Two air cylinders press a battery fixture sideways against a stop, one on its lower plate and one on its upper plate. Design a single pusher that serves both when turned over. Quantity: 120 a year.

The datum is the middle of the cylinder's yoke, a block 53 mm wide and 20 mm high with two M4 threads 42 mm apart, 8 mm deep. On the lower cylinder the table is 20.5 mm below the datum, and the fixture plate's edge spans 20.5 to 6.5 mm below it. On the upper cylinder the plate's edge spans 1.7 to 15.7 mm above it.

With the yoke fully back, its face is 21 mm from the fixture. At least 5 mm of opening must remain after a 3 mm rubber pad is glued over the pusher's whole front. The force is 200 N, 280 N at most.

The plate edges lie to one side of the yoke, so the pusher is offset. It is 28 mm high with its screw holes 1.5 mm off centre. On the lower cylinder it reaches 15.5 mm below the yoke's middle, which gives 9 mm of contact and stays 5 mm above the table. Turned over, it reaches 15.5 mm upward and covers nearly the whole thickness of the upper plate.

It is 76 mm wide, wider than the yoke, to spread the 280 N along the plate.

At 12 mm thick plus the 3 mm pad, it leaves 6 mm of the 21 mm as opening. The two M4 holes are counterbored 8 mm deep from the front. That leaves 4 mm under the heads, so a 10 mm screw has 6 mm in the yoke, and the heads disappear under the pad. I mill it from 6061 flat bar.

The part in CadQuery (millimetres):

```python
"""Pusher, drawn as it sits on the lower cylinder, z up. Origin: middle of its front; the middle of the yoke's face is at x = 12, z = 1.5."""

import cadquery as cq


def row(count, pitch):
    """Evenly spaced places about zero."""
    return [(k - (count - 1) / 2) * pitch for k in range(count)]


CLEAR = {2: 2.4, 3: 3.4, 4: 4.5, 5: 5.5}
COUNTERBORE = {3: 6.1, 4: 7.8, 5: 9.5}
PUSHER_T = 12
PUSHER_SIZE = (76, 28)
PUSHER_DROP = 1.5
PUSHER_HOLES = row(2, 42)


def counterbore(body, mouths, m, thickness, grip):
    """Holes along +x for sunk cap screws that leave grip under the head."""
    clearance = cq.Workplane("YZ").pushPoints(mouths).circle(CLEAR[m] / 2).extrude(thickness)
    heads = cq.Workplane("YZ").pushPoints(mouths).circle(COUNTERBORE[m] / 2).extrude(thickness - grip)
    return body.cut(clearance).cut(heads)


def make_pusher():
    body = cq.Workplane("YZ").rect(*PUSHER_SIZE).extrude(PUSHER_T)
    return counterbore(body, [(y, PUSHER_DROP) for y in PUSHER_HOLES], 4, PUSHER_T, 4)


result = make_pusher()
```
